When a robot's bumper is pushed in, this lever must break a light beam, then push the bumper out again. Datum: pivot axis at the lever's seat; x rearward, y to the right, z up, in mm.

- Turn on a fixed post, 4.1 across at z 0 and 3.8 at z 14. A circuit board closes the top at z 14.3.
- Touch the bumper's inner face near (−12.6, 20). It moves rearward by 3.5.
- Reach it through an opening from y 16 to 24, up to z 3.6.
- Take a spring of 5 outside and 4.2 inside diameter, its axis along x at y 10, z 1.5. It pushes forward from x 1.5 with 1.5 to 2.1 N.
- Block a beam at x 8 in a slot from y 17.5 to 22.5, open below, roof at z 11.8. Stay clear of the beam at rest.
- A fixed rib at x −1.8, y 13 stops the lever when the bumper is off.
- Dry, dusty; 200,000 a year.

The spring acts at about 10 mm from the pivot. The bumper's curved face slopes at the nose, so its push passes the pivot at 16 mm at rest and at 19 mm when pushed in. The nose thus pushes with a little over half the spring's force, 0.9 to 1.1 N. That is light work, and a single moulding in acetal slides on its post without grease.

The arm is 3 x 3 mm. Its nose is round, 4 mm across, because it rolls and slides on the curved bumper as the lever turns by about 11 degrees. A small peg keeps the spring in place.

The hub is 14 mm tall, so the lever stays level although everything pushes near its foot. It ends 0.3 mm under the board, which keeps it on the post.

The flag's tip rests 1.5 mm short of the beam and moves 3.7 mm rearward. It also swings sideways, toward the edge of the slot. At 1.4 mm wide it clears that edge by 0.2 mm; as wide as the arm, it would hit.

The model, in build123d:

```python
"""Right paddle."""

from math import sqrt
from build123d import *

ADD = Mode.ADD
CUT = Mode.SUBTRACT
LEFT, RIGHT = -1, 1
SIDES = (LEFT, RIGHT)
WALL = 2
RIB = 1.2
DRAFT = 0.6
PLAY = 0.3
BUMPER_R = 140.6
PIVOT_X, PIVOT_Y, PIVOT_D, PADDLE_Z, PADDLE_T, PADDLE_L = -120, 20, 4, 20.2, 3, 20
NOSE_D = 4
FLAG_L = 8
FLAG_Z = 30.5
SPRING_Y = 30
BOARD_Z = 34.5


def both(*points):
    """The points, on the left and on the right side."""
    return [(x, side * y) for x, y in points for side in SIDES]


def rects(points, length, width, radius=0, angle=0):
    with BuildSketch() as sketch, Locations(*points):
        if radius:
            RectangleRounded(length, width, radius, rotation=angle)
        else:
            Rectangle(length, width, rotation=angle)
    return sketch.sketch


def span(x0, x1, width, radius=0, y=0):
    """A rectangle from x0 to x1: on the centre line, or one at y on each side."""
    middle = (x0 + x1) / 2
    return rects(both((middle, y)) if y else [(middle, 0)], x1 - x0, width, radius)


def discs(points, diameter):
    with BuildSketch() as sketch, Locations(*points):
        Circle(diameter / 2)
    return sketch.sketch


def disc(diameter, at=(0, 0)):
    return discs([at], diameter)


def level(part, z):
    """The edges that lie at the height z."""
    return ShapeList(edge for edge in part.edges() if all(abs((edge @ along).Z - z) < 0.001 for along in (0, 0.5, 1)))


def drafted(sketch, z0, z1, draft=DRAFT, end=0):
    """Prisms of a sketch from z0 to z1, which narrow toward z1 by the draft; end is the radius of their edges there."""
    prisms, way = [], Vector(0, 0, z1 - z0)
    for face in sketch.faces():
        prism = Solid.extrude(face.moved(Location((0, 0, z0))), way)
        if draft:
            walls = [wall for wall in prism.faces() if wall.bounding_box().size.Z > abs(z1 - z0) / 2]
            prism = prism.draft(walls, Plane((0, 0, z0), z_dir=way), draft)
        if end:
            prism = prism.fillet(end, level(prism, z1))
        prisms.append(prism)
    return prisms


def pad(sketch, z0, z1, mode=ADD, draft=DRAFT, end=0):
    """Extrudes a sketch from z0 to z1 with draft."""
    add(drafted(sketch, z0, z1, draft, end), mode=mode)


def pocket(sketch, z0, z1, draft=DRAFT, end=0):
    pad(sketch, z0, z1, CUT, draft, end)


side = RIGHT

y, half = side * PADDLE_L, PADDLE_T / 2
nose = -sqrt((BUMPER_R - WALL - 0.16 - NOSE_D / 2) ** 2 - (PIVOT_Y + PADDLE_L) ** 2) - PIVOT_X
with BuildPart() as lever:
    with BuildSketch() as sketch:
        add(rects([(0, y / 2)], PADDLE_T, PADDLE_L))
        add(rects([((nose + FLAG_L - half) / 2, y)], FLAG_L - half - nose, PADDLE_T))
        add(disc(NOSE_D, (nose, y)))
        add(rects([(2.5, side * (SPRING_Y - PIVOT_Y))], 4, 2.2, 0.6))
    pad(sketch.sketch, 0, PADDLE_T, draft=0)
    pad(disc(PIVOT_D + 3.6), 0, BOARD_Z - PADDLE_Z - PLAY)
    pad(span(-half, FLAG_L - half, RIB + 0.2).moved(Location((0, y))), PADDLE_T, FLAG_Z - PADDLE_Z)
    pocket(disc(PIVOT_D + 0.45), -0.1, BOARD_Z - PADDLE_Z)

result = lever.part
```
